- A fork pushes the blade sleeve of a turning cutter head. This rod keeps the fork from turning with the head and guides it.
- Datum: the face of the steel plate that carries the rod. The plate is 20 mm thick, and the rod stands square on it.
- The fork is 25 thick where the rod passes. It lies between 63 and 88 mm from the face at rest, and moves 20 mm further out.
- It slides on the rod in a 16 mm plain bush.
- The fork is pushed off centre. If nothing else guided it, the rod would take a bending moment of 60 N m.
- Greased, some copper dust; about a thousand strokes an hour.
- The rod must be replaceable from the fork's side of the plate. 120 a year.

The fork's far side reaches 108 mm, so the rod is 115 long and the bush never leaves it. It is turned from 42CrMo4 and ground to 15.96 for the bush.

It screws into the plate from the fork's side by M12. A shoulder pulls up on the plate's face and sets the rod square. A 9.4 relief behind the thread lets the shoulder seat. Two flats, from 15 to 25 mm out and clear of the bush, take a 13 mm spanner.

At 60 N m the full section of 399 mm³ sees 150 MPa, and the section at the flats up to about 195 MPa, since the thread may leave them at any angle to the load. That is below this steel's yield, but fatigue at the flats is to be tested. The relief is weaker, so the shoulder must stay clamped. It bears on a ring from 12 to 16 mm, which starts to lift on one side at the clamping force times 3.1 mm: at 17 kN that is 53 N m, too little, and at 20 kN it is 62 N m. For 20 kN the rod must be tightened with about 0.2 x 20 x 12 = 48 N m, hence the flats. A tommy bar in a cross hole could not give that: a 5 mm bar, even pulled at both ends, would see some 1950 MPa. The rod would lean some 0.4 mm under the full moment, so the fork's other guides have to share it.

The part in FreeCAD (millimetres):

```python
"""Fork rod."""

import FreeCAD as App
import Part
from FreeCAD import Vector

UP = Vector(0, 0, 1)
RUN = 0.04  # shafts in bushes and hubs
HEAD_PLATE_T = 20
FORK_ROD_D = 16
FORK_ROD_L = 115
FORK_ROD_RELIEF = (9.4, (-4, 0))
FORK_ROD_FLATS = (13, (15, 25))  # for a spanner: width across, span


def revolved(profile):
    """A closed profile of (radius, z), turned about Z."""
    points = [Vector(r, 0, z) for r, z in profile]
    face = Part.Face(Part.makePolygon(points + points[:1]))
    return face.revolve(Vector(0, 0, 0), UP, 360)


def turned(start, *steps, edge):
    """A stepped round along Z from start; each step is (diameter, end). The ends are chamfered."""
    outside, z = [], start
    for d, end in steps:
        outside += [(d / 2, z), (d / 2, end)]
        z = end
    first, last = outside[0][0], outside[-1][0]
    outside = [(first - edge, start), (first, start + edge), *outside[1:-1], (last, z - edge), (last - edge, z)]
    return revolved([(0, start), *outside, (0, z)])


rod = turned(1 - HEAD_PLATE_T, (12, FORK_ROD_RELIEF[1][0]), (FORK_ROD_RELIEF[0], 0), (FORK_ROD_D - RUN, FORK_ROD_L), edge=1)
across, (near, far) = FORK_ROD_FLATS
front, back = [Part.makeBox(FORK_ROD_D, FORK_ROD_D, far - near, Vector(-FORK_ROD_D / 2, y, near))
               for y in (-across / 2 - FORK_ROD_D, across / 2)]  # what the flats take off

result = rod.cut(front).cut(back)
Part.show(result)
```
